A pair of guard doors is held by a lever that pivots on the right door. The part wanted is the catch on the left door.

All positions count from the front of the left door's edge tube, at the height of the lever's pivot: x right, z up, d forward.

- The edge tube is a 25 mm round steel tube, upright, with its middle at x 0.
- The lever pivots at x 60. Shut, it lies level from z −13 to 13, between d 8.1 and d 16.1.
- Its own weight pushes it upward with about 1 N. The catch must stop it in the level position.
- It leaves downward as its handle is lifted.
- Its nose rises to z 21 beyond x −12. On the other side, the lever's base plate begins at x 19.
- Anyone who tugs at the shut doors pulls the lever forward, against the catch.
- 120 a year, for a mill with warm, linty air.

The lever has to be held from the front and from above, and let go below. That calls for a hook that opens downward. I cut its whole outline by laser from 12 mm mild steel plate and weld the back to the tube, so nothing is bent.

The slot runs from d 7 to d 17. The 8 mm lever has about 1 mm of play on each side in it, and lint falls out below.

The roof of the slot lies at z 13, where the lever's upper edge comes to rest when it is level. The front lip is 8 mm thick and reaches down to z −10, so it covers 23 of the lever's 26 mm. A pull on the doors goes through this lip into a bridge 12 mm high.

The back is 45 mm long, for the welds along the tube. With 12 mm of width the keeper ends 6 mm from the lever's nose and 13 mm from the base plate.

The part in CadQuery (millimetres):

```python
"""Latch keeper."""

import cadquery as cq

BRACKET_T = 12

# Corners (y, z), extruded along X
corners = [(0, -20), (0, 25), (-25, 25), (-25, -8), (-17, -10), (-17, 13), (-7, 13), (-7, -20)]

result = (
    cq.Workplane("YZ")
    .polyline(corners)
    .close()
    .extrude(BRACKET_T / 2, both=True)
    .edges(cq.selectors.NearestToPointSelector((0, -25, 25)))
    .fillet(3)
    .edges(cq.selectors.NearestToPointSelector((0, -25, -8)))
    .fillet(2)
    .edges(cq.selectors.NearestToPointSelector((0, -17, -10)))
    .fillet(1)
    .edges(cq.selectors.NearestToPointSelector((0, -7, -20)))
    .fillet(2)
)
```
